A mower's petrol tank has two openings on top, one for filling and one for a gauge, and both need the same neck. The tank is a lying cylinder of 1.5 mm steel sheet, 200 mm outside, with a 40.4 mm hole for each neck. The bought caps have an internal M40 × 1.5 thread, a skirt 11 mm deep and up to 68 mm across, and a rubber seal that presses on the neck's end face. That face lies 130 mm above the cylinder's axis. The joint to the tank must hold petrol on steep slopes and under constant shaking. Each year takes 1,000.

The neck has to join thin steel sheet tightly, so it is steel too: S235, turned from thick tube and welded into the shell.

It starts 94 mm above the tank's axis. The shell curves away under it, and even at the lowest point of the hole's edge the neck still reaches about 2 mm inside, so there is metal to weld to all round. Above the shell it stands 30 mm, which leaves 19 mm between the cap's skirt and the tank.

The upper 12 mm carry the M40 × 1.5 thread, 1 mm more than the skirt covers. Below it a relief 3 mm wide lets the threading tool run out. The 33 mm bore leaves a 3.5 mm wall, and 2.3 mm at the relief. Its upper edge is broken by 0.4 mm, and the flat end face takes the seal.

The part in CadQuery (millimetres):

```python
"""Filler neck. Threaded M40 x 1.5 for the cap, with a relief under the thread."""

import cadquery as cq

NECK_D = 40
NECK_FROM = 94
NECK_TO = 130
NECK_THREAD = 12

NECK_BORE, NECK_RELIEF = NECK_D - 7, (NECK_TO - NECK_THREAD - 3, NECK_TO - NECK_THREAD, NECK_D - 2.4)
NECK_PROFILE = [
    (NECK_BORE / 2, NECK_FROM),
    (NECK_D / 2, NECK_FROM),
    (NECK_D / 2, NECK_RELIEF[0]),
    (NECK_RELIEF[2] / 2, NECK_RELIEF[0]),
    (NECK_RELIEF[2] / 2, NECK_RELIEF[1]),
    (NECK_D / 2, NECK_RELIEF[1]),
    (NECK_D / 2, NECK_TO - 1),
    (NECK_D / 2 - 1, NECK_TO),
    (NECK_BORE / 2 + 0.4, NECK_TO),
    (NECK_BORE / 2, NECK_TO - 0.4),
]

result = cq.Workplane("XZ").polyline(NECK_PROFILE).close().revolve(360, (0, 0, 0), (0, 1, 0))
```
